Folding rotor blade for a 249 g quadcopter. Two of them swing freely on a motor that turns clockwise, seen from above, and spin throws them straight.
- Pivot: 5 mm from the motor axis, on a screw with a 2.8 mm shoulder. The screw's 4 mm head lies from 4.6 to 5.4 mm above the motor's face. The blade must swing without being clamped.
- Tip: within 62 mm of the motor axis.
- Lift: 0.3 N a blade at 8,250 rpm in hover, 0.75 N at 12,900 rpm.
- It must not stall in hover.
- Moulded walls of 0.8 mm or more, apart from a short thin edge.
- Outdoors, dry, 5 to 40 °C; it will strike grass.
- Yearly need: 240,000.

Stiffness at little thickness decides the material: nylon with 30% glass, injection moulded.

The blade reaches 56 mm from its pivot, so the rotor measures 122 mm. Air meets the inner part more slowly, so the pitch falls from about 26° at a third of the length to 10° at the tip. That keeps the angle of attack moderate in hover. The chord is widest there too, about 16 mm. The cambered section thins from 1.6 mm at the root to 0.9 mm at the tip, and stays nearly full until the last millimetre, where it runs out to a thin trailing edge. This respects the wall limit.

The boss is 6 mm across and 5.4 mm high, with a 3.0 mm bore. The screw's head is sunk in it with 0.2 mm of end play, so the blade swings. At 12,900 rpm a blade of about 1 g, centred some 27 mm out, pulls about 50 N. Over 15 mm² of boss that is only 3 MPa. The neck beside the boss carries far more. It measures about 4.5 x 1.6 mm, or 7 mm², so the pull alone makes 7 MPa there. The blade's mass lies some 2 mm lower than the neck, so the pull also bends it upward with 100 N mm; the lift of 0.75 N, centred some 36 mm farther out, adds 27 N mm. Over a section modulus of 1.9 mm³ that is 67 MPa, so 74 MPa in all, before the blade's own give eases it. Moist nylon with 30% glass breaks at about 100 MPa: the neck holds, but with only a third to spare. Before release, spin moist blades from the first mouldings at 15,000 rpm behind a guard.

The model, in build123d:

```python
"""Blade CW."""

import math
from functools import cache
from build123d import *

draft = 0.7
blade_boss = (6, 5.4)
blade_bore = 3.0
blade_rows = [(1.5, 1.9, 3.7, -1.9, 2.8, 1.6), (6.5, 2.9, 4.9, -3.5, 2.1, 1.5), (11.5, 4.3, 5.6, -7, -0.6, 1.3), (16.5, 5.1, 5.5, -9.1, -1.6, 1.2),
              (21.5, 5.3, 4.8, -9.6, -1.7, 1.15), (26.5, 5.2, 3.8, -9.3, -1.6, 1.1), (31.5, 4.8, 2.8, -8.6, -1.4, 1.05), (36.5, 4.3, 2.1, -7.8, -1.2, 1),
              (41.5, 3.6, 1.6, -6.9, -0.9, 0.95), (46.5, 2.8, 1.2, -6.2, -0.7, 0.9), (51.5, 1.8, 0.9, -5.5, -0.4, 0.9), (56.5, 0, 0.7, -4.8, -0.1, 0.9)]
blade_tip = [(40, 12), (49, 5), (55.7, -0.2, 4), (56.2, -4.3, 1.5), (50, -8), (40, -14)]
camber, aerofoil = 0.045, [(0, 0), (0.03, 0.7), (0.12, 0.96), (0.3, 1), (0.55, 1), (0.8, 0.96), (0.92, 0.8), (0.985, 0.35)]  # shares of chord and thickness; full until the last millimetre, for the least wall of 0.8
blade_pip = (48, -0.8, 3.6, 1.8, 1.7)  # x, y, length, width, top
screw_head = (4, 0.8)
blade_play = 0.2


def slope(degrees):
    return math.tan(math.radians(degrees))


def outline(corners, inset=0.0, on=Plane.XY):
    """A face within the corners (x, y, radius), its sides moved in by inset: one figure, or one a side."""
    count, spots = len(corners), [Vector(c[0], c[1]) for c in corners]
    insets = inset if isinstance(inset, list) else [inset] * count
    hand = math.copysign(1, sum(spots[k - 1].cross(spots[k]).Z for k in range(count)))
    ways = [(spots[(k + 1) % count] - spots[k]).normalized() for k in range(count)]
    bends = []
    for k, corner in enumerate(corners):
        a, b = ways[k - 1], ways[k]
        turn = a.cross(b).Z
        at = spots[k] + (b * insets[k - 1] - a * insets[k]) * (hand / turn)
        if len(corner) < 3:
            bends.append((at, None, at))
            continue
        r = max(corner[2] - math.copysign(1, turn * hand) * (insets[k - 1] + insets[k]) / 2, 0.2)
        half = math.acos(a.dot(b)) / 2
        bends.append((at - a * r * math.tan(half), at + (b - a).normalized() * r * (1 / math.cos(half) - 1), at + b * r * math.tan(half)))
    edges = []
    for k, (start, middle, end) in enumerate(bends):
        edges += [Edge.make_three_point_arc(start, middle, end)] if middle is not None else []
        edges.append(Edge.make_line(end, bends[(k + 1) % count][0]))
    return on * Face(Wire(edges))


def oblong(width, height, r=0, at=(0, 0)):
    return [(at[0] + i * width / 2, at[1] + j * height / 2, *([r] if r else [])) for i, j in ((1, -1), (1, 1), (-1, 1), (-1, -1))]


FRONT, SIDE = Plane.XZ, Plane.YZ  # sketches (x, z) with depth along -y, and (y, z) with depth along +x
CUT, KEEP = Mode.SUBTRACT, Mode.INTERSECT


def taper(corners, start, end, inset=0.0, lean=draft, on=Plane.XY, mode=Mode.ADD):
    """A drafted extrusion: full size at start, narrower toward end."""
    return loft([outline(corners, inset, on.offset(start)), outline(corners, inset + abs(end - start) * slope(lean), on.offset(end))], ruled=True, mode=mode)


def across(corners, start=-60, end=60, inset=0.0, on=SIDE, mode=Mode.ADD):
    """A straight extrusion of a profile."""
    return extrude(outline(corners, inset, on.offset(start)), end - start, dir=on.z_dir, mode=mode)


def pegs(places, d, start, end, lean=draft, on=Plane.XY, mode=Mode.ADD):
    """Round bosses or holes: diameter d at end, wider toward start."""
    h, way = abs(end - start), on.z_dir * math.copysign(1, end - start)
    bases = [Plane(on.from_local_coords((x, y, start)), x_dir=on.x_dir, z_dir=way) for x, y, *_ in places]
    return add([Solid.make_cone(d / 2 + h * slope(lean), d / 2, h, b) if lean else Solid.make_cylinder(d / 2, h, b) for b in bases], mode=mode)


def other_hand(part):
    with BuildPart() as other:
        add(part)
        mirror(about=Plane.XZ, mode=Mode.REPLACE)
    return other.part


def camber_point(row, share, lift=0.0):
    """A point of a blade's mean line, from the leading edge (0) to the trailing edge (1)."""
    x, y0, z0, y1, z1, thick = row
    return Vector(x, y0 + (y1 - y0) * share, z0 + (z1 - z0) * share + 4 * camber * (y0 - y1) * share * (1 - share) + lift)


def blade_section(row):
    """A cambered aerofoil with a round nose; it runs out to a trailing edge of 0.3 at the tip and 0.5 near the root."""
    x, y0, z0, y1, z1, thick = row
    half = thick / 2 * math.hypot(1, (z0 - z1) / (y0 - y1))
    upper, lower = ([camber_point(row, share, way * full * half) for share, full in aerofoil] for way in (1, -1))
    steps = [math.sqrt(share) for share, _ in aerofoil]
    return Face(Wire([Edge.make_spline(upper, parameters=steps), Edge.make_three_point_arc(upper[-1], camber_point(row, 1), lower[-1]), Edge.make_spline(lower, parameters=steps)]))


@cache
def make_blade_ccw():
    """Turns anticlockwise, seen from above. Origin on the bell, at the pivot."""
    d, h = blade_boss
    with BuildPart() as blade:
        loft([blade_section(row) for row in blade_rows])
        across([*blade_tip, (-5, -14), (-5, 12)], -10, 10, on=Plane.XY, mode=KEEP)
        x, y, length, width, top = blade_pip
        taper(oblong(length, width, width / 2 - 0.05, (x, y)), top - 0.9, top, lean=15)
        revolve(outline([(0, 0), (-d / 2 + 0.03, 0, 0.2), (-d / 2, h, 0.35), (0, h)], on=FRONT), Axis.Z)
        pegs([(0, 0)], blade_bore, 0, h, lean=0, mode=CUT)
        pegs([(0, 0)], screw_head[0] + 0.2, h, h - screw_head[1] - blade_play, lean=0, mode=CUT)
    return blade.part


@cache
def make_blade_cw():
    return other_hand(make_blade_ccw())


result = make_blade_cw()
```
